Design the outer cover of a prosthetic little finger's first segment. Datum: knuckle axis; x along the axle, z to the fingertip, palm at -y.

- Metal bone inside, from y = -4.4 to 5 at the root, tapering to ±2.6 at the mid joint. At the root it spans x = -6.4 to 5.6; from z = 24 it is 7 mm wide. It ends round the mid joint at z = 30.
- Knuckle: 15 mm round, 9 mm wide. Behind it a fixed case has its front at y = 5 and its top at z = 6. On both sides of the knuckle the case is hollowed to 7.1 mm radius about the axle, so that the finger's cheeks can turn there.
- The 12 mm axle, centred, and two drive pins in the -x cheek must not creep out. On the +x side the axle's bush has a 5 mm flange, which stands on the bone and reaches x = 6.
- The finger folds 90° into a palm notch 15.6 mm wide with 3.8 mm corners and its floor at z = -7.8.
- At the mid joint a 4.5 mm wide lever, reaching to y = -5, bends 100° toward the palm. The cover goes on over it. The fingertip that it carries has a hollow of 6.15 mm radius about the joint.
- The joint's screw head (3.5 mm, -x side) and nut (3.2 mm across flats, +x side) sit on the bone.
- A handle may press with 112 N.
- 300 a year.

The bone carries the finger, so this shell only has to fill out its shape, pass a handle's pressure inward and keep loose pins in. Printed PA12 suits the closed, tapering form without a mould.

It slides on from the tip, with 0.15 mm of room round the bone. About 2.1 mm of nylon lies on the palm side at mid length, but only 1.5 mm along the middle, where a groove 4.9 mm wide lets the lever through.

At the root it forks over the knuckle with a 9.4 mm gap. The cheeks close over the ends of axle and drive pins, so these need no clips. Outside they are 15 mm wide with rounded lower corners, to fold into the notch.

The far end is a ball of 5.55 mm radius about the mid joint, so that a fingertip can close round it. A 4.9 mm window, open 10 mm down on the palm side, lets the lever pass and bend.

The joint's screw head sits in a 3.7 mm hole, and the nut in a hexagon of its own size that stops it turning. Together they keep the shell on.

The model, in CadQuery:

```python
"""Short finger shell."""

import math
import cadquery as cq

SLIP = 0.15  # play of a printed pocket, on each side
CASE_TOP = 6
FIRST = {"short": 30, "medium": 36, "long": 40}  # knuckle to mid joint
FINGER_RANGE = 90
KNUCKLE_R = 7.5
KNUCKLE_W = 9
CASE_FRONT = 5
AXLE_L = 12
MID_SCREW_HEAD = 3.5
MID_NUT_FLATS = 3.2
KNUCKLE_BUSH_FLANGE = 5
BONE_DEPTH, BONE_WALL, BONE_ROOT_GAP, BONE_END_GAP, BONE_FORK, BONE_END_R = 8.8, 1, 9.2, 5, 7.8, 2.6
DRIVE_CHEEK, DRIVE_CHEEK_TOP, BONE_FOOT, BONE_FOOT_R = 1.8, 5.5, 5.2, (2.3, 6.5)  # the -x cheek, which holds the drive pins
BONE_NECK = 24
WINDOW_W, WINDOW_L, WEB_END = 4.9, 10, 9  # lengths run down from the mid joint; at WEB_END the bone's palm side starts to taper
BACK_WINDOW_L = 2
CHEEK_R = 6.4
BALL_END_R = 5.55
LEVER_FRONT = 5
LEVER_HUB = 2.6


def finger_rows(length):
    """z, half width, half depth, half of the flat, and the corner where facet and side meet."""
    return [(-7, 7.3, 7.6, 4.9, (7.1, 5.7)), (0, 7.5, 7.6, 4.9, (7.3, 5.7)), (7, 7.25, 7.3, 4.2, (7.05, 5.7)), ((length - 3) / 2, 6.6, 6.8, 3.5, (6.25, 5.2)),
            (length - WINDOW_L, 6.2, 6.2, 2.8, (5.6, 4.1)), (length - 5, 6, 5.8, 2.2, (5.2, 3.4)), (length, 5.85, 5.7, 2, (5, 2.95))]


NOTCH_W, NOTCH_FLOOR, NOTCH_R = 15.6, -7.8, 3.8


def polar(r, degrees):
    return r * math.cos(math.radians(degrees)), r * math.sin(math.radians(degrees))


def corners(u0, u1, v0, v1):
    return [(u0, v0), (u1, v0), (u1, v1), (u0, v1)]


def bone_side(length, out=0):
    """One side of the bone's gap, seen from the palm and moved outward."""
    return [(BONE_ROOT_GAP / 2 + out, -10), (BONE_ROOT_GAP / 2 + out, BONE_FORK), (BONE_END_GAP / 2 + out, BONE_NECK), (BONE_END_GAP / 2 + out, length + 10)]


def both(right, left):
    return right + [(-x, z) for x, z in reversed(left)]


def bone_envelope(length, play=0):
    half, end, heel = BONE_DEPTH / 2 + play, BONE_END_R + play, CASE_FRONT + play  # the open finger's heel stands on the fixed case
    wall, cheek = bone_side(length, BONE_WALL + play), BONE_ROOT_GAP / 2 + DRIVE_CHEEK + play
    foot = -BONE_FOOT - play
    palm_r, heel_r = (r + play for r in BONE_FOOT_R)
    front = (
        cq.Workplane("XZ")
        .polyline(both(wall, [(cheek, -10), (cheek, DRIVE_CHEEK_TOP), *wall[2:]]))
        .close()
        .extrude(10, both=True)
    )
    return (
        cq.Workplane("YZ")
        .moveTo(-end, length)
        .lineTo(-half, length - WEB_END)
        .lineTo(-half, foot + palm_r)
        .tangentArcPoint((-half + palm_r, foot), relative=False)
        .lineTo(heel - heel_r, foot)
        .tangentArcPoint((heel, foot + heel_r), relative=False)
        .lineTo(heel, CASE_TOP + play)
        .lineTo(end, length)
        .threePointArc((0, length + end), (-end, length))
        .close()
        .extrude(10, both=True)
        .intersect(front)
    )


size = "short"

length, gap, hem = FIRST[size], KNUCKLE_W + 0.4, CASE_TOP + 0.7

sections = []
for z, half, depth, flat, (cx, cy) in finger_rows(length):
    section = (
        cq.Workplane("XY", origin=(0, 0, z))
        .moveTo(-cx, -cy)
        .lineTo(-flat, -depth)
        .lineTo(flat, -depth)
        .lineTo(cx, -cy)
        .threePointArc((half, 0), (cx, cy))
        .lineTo(flat, depth)
        .lineTo(-flat, depth)
        .lineTo(-cx, cy)
        .threePointArc((-half, 0), (-cx, -cy))
        .close()
        .val()
    )
    sections.append(section.fillet2D(2, section.Vertices()))
shell = cq.Workplane(obj=cq.Solid.makeLoft(sections))

ball = cq.Workplane("XY").sphere(BALL_END_R).rotate((0, 0, 0), (0, 0, 1), 90).translate((0, 0, length))
shell = shell.union(ball)

# the cheeks are round about the axle
around_cheeks = (
    cq.Workplane("YZ")
    .polyline([(-10, -10), (10, -10), (10, 0), polar(CHEEK_R - 0.01, 200), (-10, 8)])
    .close()
    .extrude(10, both=True)
    .cut(cq.Workplane("YZ").circle(CHEEK_R).extrude(12, both=True))
)
# and pass the fixed case
case = cq.Workplane("YZ").polyline(corners(CASE_FRONT - 0.2, 10, -10, hem)).close().extrude(10, both=True)
shell = shell.cut(around_cheeks.union(case))

# and the corners of the palm's notch
notch = (
    cq.Workplane("XZ")
    .polyline(corners(0.1 - NOTCH_W / 2, NOTCH_W / 2 - 0.1, NOTCH_FLOOR + 0.5, length + 15))
    .close()
    .extrude(60, both=True)
    .edges("|Y")
    .fillet(NOTCH_R + 0.4)
)
for turn in (0, -FINGER_RANGE / 2):
    shell = shell.intersect(notch.rotate((0, 0, 0), (1, 0, 0), turn))

# fork over the knuckle
fork = (
    cq.Workplane("YZ")
    .polyline([(-10, -10), (10, -10), (10, hem), (0, hem), (0, 3.4), (-10, 3.4)])
    .close()
    .extrude(gap / 2, both=True)
    .union(cq.Workplane("YZ").circle(KNUCKLE_R + 0.2).extrude(gap / 2, both=True))
)
shell = shell.cut(fork)

shell = shell.cut(bone_envelope(length, SLIP))
inner = BONE_ROOT_GAP / 2 + SLIP
root = (
    cq.Workplane("XY", origin=(0, 0, DRIVE_CHEEK_TOP))
    .polyline(corners(-inner - DRIVE_CHEEK, inner + BONE_WALL, -BONE_DEPTH / 2 - SLIP, CASE_FRONT + SLIP))
    .close()
    .extrude(-15)
)
shell = shell.cut(root)

# the cheeks keep axle and drive pins in
flange = KNUCKLE_BUSH_FLANGE + 2 * SLIP
shell = shell.cut(cq.Workplane("YZ").center(0, -5).slot2D(10 + flange, flange, 90).extrude(AXLE_L / 2 + SLIP))

lever, sill, back_sill = LEVER_FRONT + SLIP, length - WINDOW_L, length - BACK_WINDOW_L  # the shell slides on over the tip lever
way_in = [(-10, sill), (-lever, sill), (-lever, 0), (LEVER_HUB + SLIP, 0), (LEVER_HUB + SLIP, back_sill), (10, back_sill), (10, length + 10), (-10, length + 10)]
shell = shell.cut(cq.Workplane("YZ").polyline(way_in).close().extrude(WINDOW_W / 2, both=True))

# the mid screw's head and nut keep the shell on
mid_joint = cq.Workplane("YZ", origin=(0, 0, length))
shell = shell.cut(mid_joint.circle((MID_SCREW_HEAD + 0.2) / 2).extrude(-10))
# holds the nut while the screw is tightened
nut = cq.Workplane("YZ", origin=(0, 0, length)).polygon(6, MID_NUT_FLATS / math.cos(math.pi / 6)).extrude(10)
shell = shell.cut(nut)

result = shell
```
